This ring is the wall of the sealed vacuum cavity in a capacitance gauge, and it holds the electrode stack at a fixed height over an alloy 625 diaphragm, 44 mm across and free over 38 mm, whose face is the datum. The stack, up to 41.9 mm across, rests at 1.2 mm near the diaphragm's clamped edge; a wave spring on top of it, 3.2 mm high when free, is pressed to 2 mm and 75 N by a 47 mm lid with a 2.7 mm thick rim, whose underside lies at 10.42 mm. A shield of 53 mm bore comes down over the outside. The 4 cm³ cavity must hold its vacuum for years at 0 to 50 °C, so leakage has to be far below 1e-9 mbar l/s, while gas at 3 bar absolute may load the diaphragm's joint with up to 456 N; 10,000 rings are needed a year.

Anything that shifts the stack shifts the reading, so the ring is of alloy 625 and grows with the diaphragm welded to it. It is turned from tube. The ledge for the stack and the seat for the lid are bored in one chucking, because the 9.22 mm between them sets the spring: 0.1 mm there changes its force by 75/1.2 x 0.1 = 6 N. The diaphragm's face is turned afterwards and lapped.

The ledge is 2 mm wide and only 1.2 mm above the diaphragm, so the stack bears close to the clamped edge.

Outside, the ring follows the diaphragm's 44 mm, then widens by a cone to 49 mm. That leaves about 1 mm of wall round the lid's seat.

A groove near the diaphragm leaves a 0.8 mm lip, so the weld needs little heat. Only 0.5 mm of wall remains behind the groove, but the atmosphere's 145 N on 67 mm² is about 2 MPa.

The part in build123d (millimetres):

```python
"""Reference ring."""

from build123d import *

DOWN = (Align.CENTER, Align.CENTER, Align.MAX)
CAPSULE_D = 44
FREE_D = 38
RELIEF_W, RELIEF_DEPTH, WELD_LIP = 1.1, 0.5, 0.8
BODY_D, BODY_BORE, LEDGE_H, CONE_FROM, CONE_TO = 49, 42, 1.2, 3, 7
CLAMP_T = 2
PAD_H = 0.5
SHIM_T = 0.1
LOCK_T = 1.52
LIP_T = 3
WAVE_H = 2
LID_D = 47
LID_RIM_T = 2.7
LID_PLAY = 0.05
LIP_FROM = LEDGE_H + CLAMP_T + PAD_H + SHIM_T
LOCK_FROM = LIP_FROM + LIP_T + SHIM_T
LID_FROM = LOCK_FROM + LOCK_T + WAVE_H
BODY_H = LID_FROM + LID_RIM_T


def revolved(section, arc=360, rounds=()):
    """A section turned about z; rounds are (corner, radius)."""
    with BuildPart(mode=Mode.PRIVATE) as body:
        with BuildSketch(Plane.XZ) as sketch:
            Polygon(*section, align=None)
            for corner, radius in rounds:
                fillet(sketch.vertices().sort_by_distance(corner)[0], radius)
        revolve(axis=Axis.Z, revolution_arc=arc)
    return body.part


def flat_ring(outside, inside, thickness):
    with BuildPart(mode=Mode.PRIVATE) as ring:
        with BuildSketch():
            Circle(outside / 2)
            if inside:
                Circle(inside / 2, mode=Mode.SUBTRACT)
        extrude(amount=thickness)
    return ring.part


with BuildPart() as ring:
    add(revolved([(0, 0), (CAPSULE_D / 2, 0), (CAPSULE_D / 2, CONE_FROM), (BODY_D / 2, CONE_TO), (BODY_D / 2, BODY_H), (0, BODY_H)]))
    with Locations((0, 0, BODY_H)):
        CounterBoreHole(FREE_D / 2, BODY_BORE / 2, BODY_H - LEDGE_H)
        Cylinder((LID_D + LID_PLAY) / 2, LID_RIM_T, align=DOWN, mode=Mode.SUBTRACT)
    with Locations((0, 0, WELD_LIP)):
        add(flat_ring(CAPSULE_D, CAPSULE_D - 2 * RELIEF_DEPTH, RELIEF_W), mode=Mode.SUBTRACT)

result = ring.part
```
